Design the deck on a lifting mast that carries a turning camera head; every gram rides on the lift. From the pan axis, as (x, y):

Below:
- mast flange, M5 at (±42, ±87); its M6 heads, 10 across, stand 6 up at (±42, ±42)
- bearing housing, spigot 66, four M4 evenly spaced at radius 36.5 from 22.5°; its bearing's outer ring, 62 across, ends 2 above the housing's face and must be held down
- sensing strip, 12 wide, glued under the rim

Above:
- worm drive, M4 at (37 and 49, ±60), 4 mm dowels at (43, ±71)
- driver, M4 at (-95, ±37)
- cover, M5 at (±100, ±68), inside 259 x 214 with corners cut by 16.4 (x) and 20.1 (y) and rounded by 9, sealed by foam squeezed to 2

Cable bushes, 8 mm: (-45, 8), (-45, -8), (-45, -22), (-62, -80).

Loads: 530 N worm thrust, 100 N push 250 up. 100 a year.

Bearing and worm must keep their places to each other, so I mill one 10 mm plate of 6061 instead of joining thinner ones. The underside gets a 66 mm recess, 2 deep, for the housing's spigot. The 56 mm bore above it leaves a 3 mm shoulder that holds the bearing's outer ring down.

10 mm gives the M4 and M5 screws full threads and the dowels a firm grip. It also swallows the 6 mm screw heads of the flange, in holes of 10.5. The housing's screws are countersunk, to lie flush under the drive.

To save weight, seven pockets are cut 7 deep from below, which takes out about 0.27 kg. Full-height ribs stay under the worm drive's screws and dowels, and the pockets stop short of the outer 12 mm, where the sensing strip is glued. The outline is 255 x 210, 2 inside the cover.

The model, in CadQuery:

```python
"""Pan deck."""

import math
import cadquery as cq

FOAM_GAP = 2
CLEAR = {3: 3.4, 4: 4.5, 5: 5.5, 6: 6.6, 8: 9.0}
CAP_HEAD = {3: 5.5, 4: 7.0, 5: 8.5, 6: 10.0, 8: 13.0}
DOWEL_D = 4
DOWEL_GRIP = 0.03
SMALL_BUSH_D = 8
INNER_PORT = 42
FLANGE_SCREW_Y = 87
CARRIER_SCREWS = [(x, y) for x in (-60, 60) for y in (37, 49)]
CARRIER_DOWELS = [(-71, 43), (71, 43)]
ENCODER_BOLT_R = 35.5
PAN_DECK_T = 10
PAN_DECK_POCKETS = [(-88, -54, 64, 92), (-30, 28, 64, 92), (-30, 28, -92, -64), (60, 88, 64, 92), (60, 88, -92, -64), (65, 114, -58, 58), (-114, -65, -30, 30)]
PAN_BEARING = (35, 62, 14)
PAN_RECESS = 2
PAN_SPIGOT_D = 66
PAN_CABLES = (-45, (-8, 8, -22))
COLLAR_WALL = 3
COLLAR_LOW = (265, 220)
COLLAR_CORNER = (18, 22)
COLLAR_SCREWS = [(x, y) for x in (-100, 100) for y in (-68, 68)]
COLLAR_EDGE_LEAD = (-62, -80)
STEP_DRIVER = (60, 44, 22, 3)
PAN_DRIVER_AT = (-95, 0)
UNIT_FLANGE = 14


def ring(radius, count, start=0):
    """Points evenly spaced on a circle."""
    turns = [math.radians(start + 360 * i / count) for i in range(count)]
    return [(radius * math.cos(a), radius * math.sin(a)) for a in turns]


def corners(x, y, about=(0, 0)):
    return [(about[0] + i * x, about[1] + j * y) for i in (-1, 1) for j in (-1, 1)]


def both_sides(half):
    """Completes an outline whose right half is given from the bottom up."""
    return [*half, *[(-x, y) for x, y in reversed(half) if x]]


def octagon(size, corner):
    (x, y), (a, b) = (size[0] / 2, size[1] / 2), corner
    return both_sides([(x - a, -y), (x, b - y), (x, y - b), (x - a, y)])


def under(z):
    """Looks down, with the same x; y is reversed."""
    return cq.Plane(origin=(0, 0, z), xDir=(1, 0, 0), normal=(0, 0, -1))


def feet(size, about=(0, 0)):
    """Where the flanges of a bought box are screwed down: four screws for a large one, two for a small one."""
    x = (size[0] + UNIT_FLANGE) / 2
    return corners(x, size[1] / 2 - 10, about) if size[1] >= 80 else [(about[0] + s * x, about[1]) for s in (-1, 1)]


FLANGE_SCREWS = corners(INNER_PORT, FLANGE_SCREW_Y)
PAN_BOLTS = ring(ENCODER_BOLT_R + 1, 4, 22.5)
PAN_CABLE_HOLES = [(PAN_CABLES[0], y) for y in PAN_CABLES[1]]
PAN_CARRIER_SCREWS, PAN_DOWELS = ([(y, -x) for x, y in spots] for spots in (CARRIER_SCREWS, CARRIER_DOWELS))


def turned(spots):
    """Spots turned a quarter round, for a box that stands along y."""
    return [(-y, x) for x, y in spots]


def driver_feet(about):
    return [(x + about[0], y + about[1]) for x, y in turned(feet(STEP_DRIVER))]


part = (
    cq.Workplane("XY")
    .polyline(octagon(COLLAR_LOW, COLLAR_CORNER))
    .close()
    .offset2D(-(COLLAR_WALL + FOAM_GAP), "intersection")
    .extrude(PAN_DECK_T)
    .edges("|Z")
    .fillet(9 - FOAM_GAP)
    .cut(cq.Workplane("XY").circle(PAN_SPIGOT_D / 2).extrude(PAN_RECESS))
    .faces(">Z")
    .workplane(origin=(0, 0, PAN_DECK_T))
    .pushPoints(PAN_BOLTS)
    .cskHole(CLEAR[4], 2 * 1.12 * 4, 90)
)

for spots, d in (([(0, 0)], PAN_BEARING[1] - 6), (PAN_CARRIER_SCREWS + driver_feet(PAN_DRIVER_AT), 4), (PAN_DOWELS, DOWEL_D - DOWEL_GRIP), (COLLAR_SCREWS, 5),
                 (FLANGE_SCREWS, CLEAR[5]), (corners(INNER_PORT, INNER_PORT), CAP_HEAD[6] + 0.5), ([*PAN_CABLE_HOLES, COLLAR_EDGE_LEAD], SMALL_BUSH_D)):
    part = (
        part.faces(">Z")
        .workplane(origin=(0, 0, PAN_DECK_T))
        .pushPoints(spots)
        .hole(d)
    )

for x0, x1, y0, y1 in PAN_DECK_POCKETS:
    part = part.cut(
        cq.Workplane(under(0))
        .moveTo((x0 + x1) / 2, (y0 + y1) / 2)
        .rect(x1 - x0, y1 - y0)
        .extrude(-(PAN_DECK_T - 3))
        .edges("|Z")
        .fillet(7)
    )

result = part
```
